A 300 mm wafer is rinsed and spun dry at 3000 rpm. A cup rises round it to catch the water. Heights are from the top of the lift arm that carries the cup; the datum in plan is the spin axis.

- Travel 70 mm: the wafer lies at 140 mm with the cup down, at 70 mm with it up.
- Cup down: at least 10 mm free under the wafer, so that the rim is out of the way of a robot's hand, which takes the wafer from above.
- In the middle stands a fixed gland of 88 mm diameter. With the cup up, the underside of the spinning chuck is 52 mm high at 48 mm radius and rises outward.
- Arm: four M6 screws from below, 25 mm to each side of its centreline, 110 and 160 mm out.
- Three M8 nozzles: water on the wafer's centre and near half its radius, air on the centre.
- Drain: G3/8 fitting underneath, 125 mm out, square to the arm.
- Pure water and silicon slurry.
- 30 a year, no money for moulds.

Water leaves the wafer's edge at π × 0.3 × 50 = 47 m/s, so the cup has to surround it completely. At 30 a year without moulds I turn it from a thick disc of polypropylene, which water and slurry don't attack.

It is 370 mm across and 126 mm high, so the lowered rim lies 14 mm under the wafer. The rim leans inward to hold back splashes, yet its 326 mm opening passes the wafer with 13 mm to spare all round.

A collar with a 96 mm bore clears the gland by 4 mm. It stands 45 mm high, under the chuck, and keeps water from the spindle. The floor falls 3 mm to the drain's radius. It is about 20 mm thick, so the arm's threads end blind and can't leak.

The nozzles sit 103 mm up. With the cup raised that is 33 mm above the wafer and 182 mm out, so a 10° dip lands within 5 mm of the centre. One at 16° lands about 70 mm from it.

The part in FreeCAD (millimetres):

```python
"""Spinner cup, lowered. Origin: on the spin axis, 140 below the top of the lift arm."""

import math
import FreeCAD as App
import Part
from FreeCAD import Vector

BED_Z = 640
WORK_Z = 920
X, Y, Z = Vector(1, 0, 0), Vector(0, 1, 0), Vector(0, 0, 1)
PITCH = 1  # M6


def outline(corners):
    """A face in the XZ plane of corners (r, z) or (r, z, radius); the first and last corners are sharp."""
    points = [Vector(c[0], 0, c[1]) for c in corners]
    edges = []
    end = points[0]
    for i in range(1, len(corners)):
        p = points[i]
        if len(corners[i]) > 2:
            radius = corners[i][2]
            u = (points[i - 1] - p).normalize()
            v = (points[i + 1] - p).normalize()
            half = u.getAngle(v) / 2
            a = p + u * (radius / math.tan(half))
            b = p + v * (radius / math.tan(half))
            middle = p + (u + v).normalize() * (radius / math.sin(half) - radius)
            edges.append(Part.LineSegment(end, a).toShape())
            edges.append(Part.Arc(a, middle, b).toShape())
            end = b
        else:
            edges.append(Part.LineSegment(end, p).toShape())
            end = p
    edges.append(Part.LineSegment(end, points[0]).toShape())
    return Part.Face(Part.Wire(edges))


def drill(p, way, d, start, end):
    return Part.makeCylinder(d / 2, end - start, p + way * start, way)


def port(p, way, d, pitch, long, flats=0):
    """The tapped hole of a fitting that points along way, with a spot face if its flats are given."""
    tools = [drill(p, way * -1, d, 0, long + 2 + math.ceil(1.5 * pitch))]
    if flats:
        tools.append(drill(p, way, math.ceil(1.2 * flats), 0, 5))
    return tools


G_THREE_EIGHTHS = (16.66, 1.337)
WORK = WORK_Z - BED_Z
CUP_D, CUP_Z = 370, 140
CUP_ARM_SCREWS = [Vector(x, y, CUP_Z - 12) for x in (-25, 25) for y in (110, 160)]
NOZZLE_AIMS = ((50, 10), (125, 16), (110, 10))  # place on the cup, and dip: with the cup up, two rinse the wafer's centre and half radius, and the third blows at its centre
NOZZLES_AT = [
    App.Placement(Vector(0, 0, 0), App.Rotation(Z, a))
    * App.Placement(Vector(CUP_D / 2 - 2.5, 0, WORK - 37), App.Rotation(Y, -dip))
    for a, dip in NOZZLE_AIMS
]
CUP_DRAIN_AT = Vector(125, 0, CUP_Z)

r, floor, rim = CUP_D / 2, CUP_Z + 20, WORK - 14
cup = outline([
    (48, CUP_Z), (r, CUP_Z), (r, rim - 14), (r - 14, rim), (r - 22, rim), (r - 12, rim - 14),
    (r - 12, floor + 3, 5), (CUP_DRAIN_AT.x, floor), (54, floor + 3, 5), (54, floor + 25), (48, floor + 25),
]).revolve(Vector(0, 0, 0), Z, 360)

tools = port(CUP_DRAIN_AT, Z * -1, *G_THREE_EIGHTHS, 8)
tools.append(drill(CUP_DRAIN_AT, Z, 12, 0, 25))
for at in NOZZLES_AT:
    tools += port(at.Base, at.Rotation.multVec(X), 8, 1.25, 12, flats=12)
for p in CUP_ARM_SCREWS:
    tools.append(drill(p, Z, 6, 12, 25 + 3 * PITCH))
for tool in tools:
    cup = cup.cut(tool)

result = cup
Part.show(result)
```
